Chain wheels in a lift column turn on fixed axles, which slip into plain holes through both side walls. A part at each end of an axle must keep it in.

- Axle: 39.98 mm in diameter, its end 0.3 mm behind the wall's outer face
- Hole: 40.1 mm, through a steel wall 10 mm thick
- The wall takes the chain's load; this part only stops the axle from drifting out, and closes the hole against dust
- Room: 80 mm radius round the axle. At the tightest place another plate passes 15 mm off the wall, and everything must stay under it
- Must come off from outside to change a wheel
- Indoors, oily
- 480 a year

The load is only an axle that wants to creep, so a flat disc over the hole will hold it. Mine is laser-cut from 8 mm S235, 84 mm across, and zinc plated. The axle stops 0.3 mm short of the wall's face, so the disc seats on the wall and not on the axle.

Four M6 screws sit on a 66 mm circle, 13 mm outside the hole's edge, where their threads have sound plate. Height decides the thickness: 8 mm of disc and 6 mm of screw head make 14 mm, which passes under the plate at 15 mm. The 1 mm that is left lets no key in. The plate keeps the lift's gearbox from turning and has the drive shaft through it, so on that wall neither cap comes off until plate and gearbox, held in a sling, have been drawn off the shaft. A wheel change doesn't need that: the other wall is clear, so take the cap off there and draw the axle out with a magnet. Pin the lift's carriage first in either case, since it hangs on this chain. A spigot would add turning for nothing, since the axle is already located by its hole. The disc has no hand, so all four ends take the same piece.

The model, in FreeCAD:

```python
"""Axle cap."""

import math

import FreeCAD as App
import Part
from FreeCAD import Vector

AXLE_CAP_D, AXLE_CAP_T, AXLE_CAP_CIRCLE = 84, 8, 66
CLEAR = {3: 3.4, 4: 4.5, 5: 5.5, 6: 6.6, 8: 9, 10: 11, 12: 13.5, 16: 17.5}


def circle_of(d, count, start=0, about=(0, 0)):
    return [(about[0] + d / 2 * math.cos(math.radians(start + 360 * k / count)), about[1] + d / 2 * math.sin(math.radians(start + 360 * k / count))) for k in range(count)]


def holes(points, d):
    return [Part.makeCylinder(d / 2, AXLE_CAP_T, Vector(x, y, 0)) for x, y in points]


cap = Part.makeCylinder(AXLE_CAP_D / 2, AXLE_CAP_T)
cap = cap.cut(holes(circle_of(AXLE_CAP_CIRCLE, 4), CLEAR[6]))

result = cap
Part.show(result)
```
